This is the stationary half of a safety shutter, in front of six live 690 V contact clusters. A second sheet slides down 30 mm in front of it to shut the windows.

Datum: the centre of the lower middle blade.

- Six blades, 60 wide and 20 high, pass through at x = 0 and ±95, z = 0 and 100.
- Each cluster reaches 36 mm from its blade's centre, up, down and sideways; all must be covered but for the windows.
- Behind are moulded ribs, with M4 studs at x = ±47.5, z = 38 and 136. The studs' 6 mm shoulders clamp this part.
- The sliding sheet's back is 2.3 mm in front of the ribs.
- Steel ramps pass at x = ±142.5.

The shut windows must be lapped by at least 5 mm. Arc gas and dust occur. Yearly need: 20,000.

Flat, insulating and exposed to tracking and arc gas: that points to GPO-3 glass-polyester laminate. Sheet 2 mm thick fills the space in front of the ribs and leaves 0.3 mm for the sliding half.

The outline is 283 × 230. Its sides stop 1 mm short of the steel ramps, and it reaches 28 mm below and 30 above the clusters.

The windows are 66 × 23, which gives a blade 3 mm at each side and 1.5 above and below. Their height matters most: with a stroke of 30, a window of 23 leaves a lap of 7 mm. Each millimetre more for the blade would cost one of lap.

The shape is routed, with no mould to pay for. Its inside corners have a radius of 2, so a 3 mm cutter can follow them. Four 4.2 holes pass the M4 studs, whose shoulders bear on the sheet round them.

The part in FreeCAD (millimetres):

```python
"""Fixed shutter. X is across and Y is up (the brief's z), with the lower middle blade's centre at (0, 150).
Z = 0 is the face that lies on the ribs."""

import FreeCAD as App
import Part
from FreeCAD import Vector

SIDES = (-1, 1)
POLES_X = (-95, 0, 95)
BAR_W, BAR_T, LOWER_Z, UPPER_Z = 60, 20, 150, 250
BARS = [(x, z) for x in POLES_X for z in (LOWER_Z, UPPER_Z)]
SHUTTER_STUDS = [(s * 47.5, z) for s in SIDES for z in (188, 286)]


def rect(thickness, u0, u1, v0, v1, radius):
    box = Part.makeBox(u1 - u0, v1 - v0, thickness, Vector(u0, v0, 0))
    corners = [e for e in box.Edges if abs(e.CenterOfMass.z - thickness / 2) < 1e-6]
    return box.makeFillet(radius, corners)


def pad(thickness, centre, width, height, radius):
    x, y = centre
    return rect(thickness, x - width / 2, x + width / 2, y - height / 2, y + height / 2, radius)


def disc(thickness, centre, diameter):
    return Part.makeCylinder(diameter / 2, thickness, Vector(*centre, 0))


blank = rect(2, -141.5, 141.5, 86, 316, 3)
openings = [pad(2, p, BAR_W + 6, BAR_T + 3, 2) for p in BARS] + [disc(2, p, 4.2) for p in SHUTTER_STUDS]

result = blank.cut(openings)
Part.show(result)
```
